A reading lamp has a glowing conical shade whose wall comes in three equal lengths, joined into a circle. Design one length.
- It must pass soft light, hold its shape without a wire at the rim, and suit a traditional bedroom.
- It hangs on a steel ring of 2.2 wire, 68 across its centre line, near the shade's top. It must go on by hand and not come off when someone aims the lamp with 5 N at the rim.
- Three 2.5 wire spokes stand just inside the ring, 120 degrees apart.
- The finished shade may be 260 across and 170 high.
- The bulb, 45 across, sits on the axis with its centre about 81 below the ring; keep 20 clear of it.
- Warm, dry air; up to 40 W. 6,000 lengths a year.

Pleats make thin cloth stiff, so the rim needs no wire. I use fabric laminated on film, 0.3 thick, laser-cut as a straight strip 160 wide, which also seals the cut threads.

Each length has 14 pleats of one width throughout. Gathered to 82 across at the top, they spread to 230 at the rim and stand 147 high to the tips. Gathering twists every face, so each takes one soft diagonal bend, kept clear of the ring's holes.

The inner folds carry keyholes: an eye 2.4 wide for the 2.2 wire, behind a 1.5 mouth. The lips stand 0.35 a side behind the wire, so each fold snaps on under a thumb.

One end has a 3 mm lap, glued on the next length inside a valley beside a spoke. The lap lies nearer the ring, so it gets a plain notch. Small holes 44 down from the top take a draw thread. Folding by hand is the main cost.

The model, in FreeCAD:

```python
"""Cover panel. A length of the pleated strip, from a valley to the lap that is glued on the next length.

z runs up the shade's axis. Its zero lies 5 below the shade's top and about 7.7 above the ring's centre line.
"""

from math import asin, atan, cos, degrees, radians, sin

import FreeCAD as App
import Part
from FreeCAD import Vector

DROP = 131
RING_WIRE = 2.2
SHADE_D, SHADE_TOP_D, SHADE_DROP, PLEATS, STRIP_W, FACE_W = 230, 82, 126, 42, 160, 12
RING_AT, MARK_AT, THREAD_AT = 8, 38, 44  # down the folds from the top
MARK_L, MARK_DEPTH, THREAD_HOLE, THREAD_IN = 1.5, 0.2, 1, 1.4
NOTCH_W, NOTCH_DEPTH, EYE_IN, MOUTH_W = RING_WIRE + 0.2, 2.7, 1, 1.5  # a keyhole, whose lips close behind the ring
CLOTH_T = 0.3
FOLD_R = 0.3
GLUE = 0.03
TWIST_R, TWIST_TOP, TWIST_RIM = 1.5, 9.7, 0.5  # gathering twists each face, which takes this in one soft bend from corner to corner, clear of the keyhole
PANELS, LAP_W = 3, 3
PANEL_PLEATS = PLEATS // PANELS
MID_R = FOLD_R + CLOTH_T / 2
X, Y, Z = Vector(1, 0, 0), Vector(0, 1, 0), Vector(0, 0, 1)


def shift(x, y, z):
    return App.Placement(Vector(x, y, z), App.Rotation())


def turn(axis, angle):
    return App.Placement(Vector(0, 0, 0), App.Rotation(axis, angle))


CONE = degrees(asin((SHADE_D - SHADE_TOP_D) / 2 / STRIP_W))
CREST = shift(SHADE_TOP_D / 2, 0, DROP - SHADE_DROP) * turn(Y, 90 - CONE) * shift(0, 0, -FOLD_R - CLOTH_T)
BIAS_ANGLE = degrees(atan((TWIST_TOP - TWIST_RIM) / STRIP_W))
BIAS = shift(0, TWIST_TOP, TWIST_R + CLOTH_T / 2) * turn(Z, -BIAS_ANGLE)
HALF_PITCH = radians(180 / PLEATS)
MIDWAY = Vector(sin(HALF_PITCH), -cos(HALF_PITCH), 0)  # normal of the plane midway between two crests


def gathered(lean=85, twist=35):
    """A face leans and twists until both ends of its valley lie midway between two crests. Gives the angles, and where its halves lie."""
    for _ in range(100):
        outer = CREST * turn(X, -lean) * shift(0, 0, MID_R)
        inner = outer * BIAS * turn(X, twist) * BIAS.inverse()
        top, rim = (inner.multVec(Vector(x, FACE_W, MID_R)).dot(MIDWAY) for x in (0, STRIP_W))
        lean, twist = lean - degrees(top / FACE_W), twist + degrees((rim - top) / FACE_W)
    return lean, twist, outer, inner


LEAN, TWIST, OUTER, INNER = gathered()
VALLEY = INNER * shift(0, FACE_W, MID_R)
CREST_FOLD, VALLEY_FOLD = 2 * LEAN, 2 * degrees(INNER.Rotation.multVec(Z).getAngle(MIDWAY)) - 180
LAP_SHIFT = (CLOTH_T + GLUE) / sin(radians(VALLEY_FOLD))


def keyhole_eye():
    r = NOTCH_W / 2
    left, right = RING_AT - r, RING_AT + r
    low, high = FACE_W - NOTCH_DEPTH + r, FACE_W - EYE_IN
    outline = [
        Part.Arc(Vector(left, low, 0), Vector(RING_AT, low - r, 0), Vector(right, low, 0)),
        Part.LineSegment(Vector(right, low, 0), Vector(right, high, 0)),
        Part.Arc(Vector(right, high, 0), Vector(RING_AT, high + r, 0), Vector(left, high, 0)),
        Part.LineSegment(Vector(left, high, 0), Vector(left, low, 0)),
    ]
    return Part.Face(Part.Wire([curve.toShape() for curve in outline]))


def half_face(edge, place, width=FACE_W):
    """A face on one side of its twist: pierced at the crest; notched for the ring and holed for the draw thread at the valley."""
    corners = [(0, TWIST_TOP), (STRIP_W, TWIST_RIM), (STRIP_W, edge), (0, edge), (0, TWIST_TOP)]
    side = Part.Face(Part.makePolygon([Vector(x, y, 0) for x, y in corners]))
    mark = Part.makePlane(MARK_L, 2 * MARK_DEPTH, Vector(MARK_AT - MARK_L / 2, -MARK_DEPTH, 0))
    mouth = Part.makePlane(MOUTH_W, 2 * EYE_IN, Vector(RING_AT - MOUTH_W / 2, FACE_W - EYE_IN, 0))
    thread = Part.Face(Part.Wire(Part.makeCircle(THREAD_HOLE / 2, Vector(THREAD_AT, FACE_W - THREAD_IN, 0))))
    flat = Part.makePlane(STRIP_W, width, Vector(0, FACE_W - width, 0)).common(side)
    for hole in (mark, mouth, keyhole_eye(), thread):
        flat = flat.cut(hole)
    half = flat.extrude(Vector(0, 0, CLOTH_T))
    half.Placement = place * shift(0, 0, -CLOTH_T / 2)
    return Part.Compound([half])


def cloth_edge(half, line):
    across = line.Rotation.multVec(Y)
    return [f for f in half.Faces if abs((f.CenterOfMass - line.Base).dot(across)) < 0.001]


def fold(half, line, angle):
    """Carries the cloth's edge on round that line."""
    return [f.revolve(line.Base, line.Rotation.multVec(X), angle) for f in cloth_edge(half, line)]


outer, inner = half_face(0, OUTER), half_face(FACE_W, INNER)
valley, back = fold(inner, VALLEY, VALLEY_FOLD), INNER.Rotation.multVec(Y) * -LAP_SHIFT
face = outer.multiFuse(fold(outer, OUTER * BIAS, TWIST) + [inner])
pleat = face.multiFuse(
    [face.mirror(Vector(0, 0, 0), Y)] + fold(outer, OUTER * shift(0, 0, -MID_R), CREST_FOLD)
).removeSplitter()

# its valley comes a cloth's thickness early, so that the lap lies on the next face
last = pleat
for f in cloth_edge(inner, VALLEY):
    last = last.cut(f.extrude(back))
lap = half_face(FACE_W, INNER, LAP_W).mirror(Vector(0, 0, 0), MIDWAY).translated(back)
last = last.multiFuse([part.translated(back) for part in valley] + [lap])
# the lap lies nearer the ring, so it has no lips
lips = Part.makeBox(NOTCH_W, 2 * EYE_IN, 2 * LAP_W)
lips.Placement = INNER * shift(RING_AT - NOTCH_W / 2, FACE_W - EYE_IN, -CLOTH_T)
last = last.cut(lips).removeSplitter()

*turns, end = [i * 360 / PLEATS for i in range(PANEL_PLEATS)]
parts = [part.rotated(Vector(0, 0, 0), Z, angle) for angle in turns for part in [pleat] + valley]
parts.append(last.rotated(Vector(0, 0, 0), Z, end))
panel = parts[0].multiFuse(parts[1:]).removeSplitter()

result = panel
Part.show(result)
```
